Between the two pressure spheres of a deep-sea vehicle stands a cross frame. It ties the side beams together, locates 70 kg of buoyancy foam and holds the emergency weight. Two a year.

From the hull's axis, in mm:
- The spheres' faces leave 46 along the hull; the skin's inside radius is 400.
- The side beams' inner faces are at ±366, each with two M10 bolts at heights ±15.
- A lifting beam, 60 wide, passes clear above, its underside at +331.
- Under the beam hangs the bail's forward M24 nut, 36 across flats, down to +307. Its axis is 35 ahead of the middle between the spheres.
- Eight M8 foam studs stand at radius 371, 25° and 65° from the horizontal in each quadrant.
- The release's 10 mm pin passes at -252, with four M4 screws on a 54 circle.
- The 12 kg weight, 50 wide, hangs on the pin 10 off the face, guided sideways but free to fall. An M8 transit screw comes up through it.

Seawater at 61 MPa; a snatch doubles the loads.

The hanging loads are light: in a snatch the weight's 240 N puts 0.8 MPa on the 10 × 30 mm pin hole, about 5 at its edge, and the foam under 1 on each stud hole. What matters is weight in water. Polypropylene floats, doesn't corrode and routes from plate.

A thickness of 30 mm leaves 8 mm to each sphere, and 8 mm of plastic on both sides of the M14 holes in the edges, which take inserts for the M10 bolts. Bare polypropylene threads would creep under those. The largest pull on them is the frame's own: cold and at depth it shrinks 0.73% more than the aluminium beams, 2.7 mm a side. To bend a 60 × 32 mm beam so far between the spheres' rings, 750 mm apart, takes about 3.5 kN if the rings are simple supports. That is 1.7 kN on each insert and about 2 MPa of shear round its M14 thread, which the plastic bears.

The outline is a 398 mm radius cut flat at ±366 mm, where it meets the side beams, and at +360 mm on top. The top slot is 68 mm wide, 4 mm clear of the lifting beam on each side, and 10.5 mm below it for the cutter's corner radius. The bail's nut reaches below the slot's floor, 2 mm ahead of the frame's face. A corner turned aft would foul the frame by 0.8 mm, so the nut must stop with a flat toward it.

At the bottom a 53 mm notch guides the weight with 1.5 mm of play a side. The transit screw's thread goes up from its floor, at -305 mm.

The model, in build123d:

```python
"""Middle frame."""

import math
from functools import cache
from build123d import *

PITCH = {3: 0.5, 4: 0.7, 5: 0.8, 6: 1.0, 8: 1.25, 10: 1.5, 14: 2.0, 16: 2.0, 20: 2.5, 24: 3.0, 11.11: 1.27}
CLEAR = {3: 3.4, 4: 4.5, 5: 5.5, 6: 6.6, 8: 9, 10: 11, 16: 17, 20: 21, 24: 25}
INSERT = {6: (10, 14), 10: (14, 22)}  # outside thread and length
CORNER = 10.5  # inside corners of routed plates
HULL_R = 405
RING_R = 360
STRINGER_Y = 366
BOLT_PITCH = 30
MIDDLE_T, MIDDLE_R = 30, 398
BEAM_H = 66
BEAM_TOP = 397
FOAM_GAP = 34
FOAM_STUD_AT = 371
FOAM_STUD_ANGLES = (25, 65)
WEIGHT_T = 50
WEIGHT_PLAY = 1.5
WEIGHT_NOTCH = -305
RELEASE_Z = -252
RELEASE_PIN = 10
ACTUATOR_SCREWS = 27
SIDES = (1, -1)  # starboard, port
X = Vector(1, 0, 0)
Y = Vector(0, 1, 0)
DOWN = (Align.CENTER, Align.CENTER, Align.MAX)


def sin(degrees):
    return math.sin(math.radians(degrees))


def cos(degrees):
    return math.cos(math.radians(degrees))


def circle_of(diameter, count, start=0):
    """Points on a pitch circle."""
    return [(diameter / 2 * cos(start + 360 * k / count), diameter / 2 * sin(start + 360 * k / count)) for k in range(count)]


def at_height(points, z):
    return [Pos(x, y, z) for x, y in points]


def facing(origin, way):
    """A place whose z points the given way."""
    return Location(Plane(origin, z_dir=way))


def inside_corners(sketch):
    """The corners of a sketch in which a cutter leaves its radius."""
    face = sketch.face()
    return [corner for corner in sketch.vertices()
            if sum(face.is_inside(Vector(corner) + Vector(x, y)) for x, y in circle_of(1, 16, 5)) > 9]


def tapped(size, reach):
    """The steps of a blind tapped hole for a screw that goes in so far."""
    pitch = PITCH[size]
    return (size, reach + 2 * pitch), (size - pitch, reach + 4 * pitch)


def insert_hole(size):
    """The steps of the tapped hole for an insert with that inside thread."""
    return tapped(*INSERT[size])


def bore(places, *steps):
    """Holes down the -z of each place; a step is a diameter and its depth."""
    with Locations(*places):
        for diameter, depth in steps:
            Cylinder(diameter / 2, depth, align=DOWN, mode=Mode.SUBTRACT)


WAIST_STUDS = [point for a in FOAM_STUD_ANGLES for point in circle_of(2 * FOAM_STUD_AT, 4, a)]


@cache
def make_middle_frame():
    """Stands between the spheres; holds the foam, guides the abort weight and carries its release.

    Drawn flat: the hull's axis is the z axis, x runs to starboard, y up, and z aft from the forward face.
    """
    with BuildPart() as part:
        with BuildSketch() as outline:
            Circle(MIDDLE_R)
            with Locations((0, RING_R)):
                Rectangle(2 * STRINGER_Y, 2 * HULL_R, align=(Align.CENTER, Align.MAX), mode=Mode.INTERSECT)
            with Locations((0, BEAM_TOP - BEAM_H - CORNER)):
                Rectangle(2 * FOAM_GAP, HULL_R, align=(Align.CENTER, Align.MIN), mode=Mode.SUBTRACT)
            with Locations((0, WEIGHT_NOTCH)):
                Rectangle(WEIGHT_T + 2 * WEIGHT_PLAY, HULL_R, align=(Align.CENTER, Align.MAX), mode=Mode.SUBTRACT)
            fillet(inside_corners(outline.sketch_local), CORNER)
        extrude(amount=MIDDLE_T)
        bore(at_height(WAIST_STUDS, MIDDLE_T), (CLEAR[8], MIDDLE_T))
        bore([Pos(0, RELEASE_Z, MIDDLE_T)], (RELEASE_PIN + 0.2, MIDDLE_T))
        bore([Pos(x, RELEASE_Z + y, MIDDLE_T) for x, y in circle_of(2 * ACTUATOR_SCREWS, 4, 45)], *tapped(4, 14))
        bore([facing((0, WEIGHT_NOTCH, MIDDLE_T / 2), -Y)], *tapped(8, 24))  # for the transit screw
        bore([facing((side * STRINGER_Y, way * BOLT_PITCH / 2, MIDDLE_T / 2), X * side) for side in SIDES for way in SIDES], *insert_hole(10))
    return part.part


result = make_middle_frame()
```
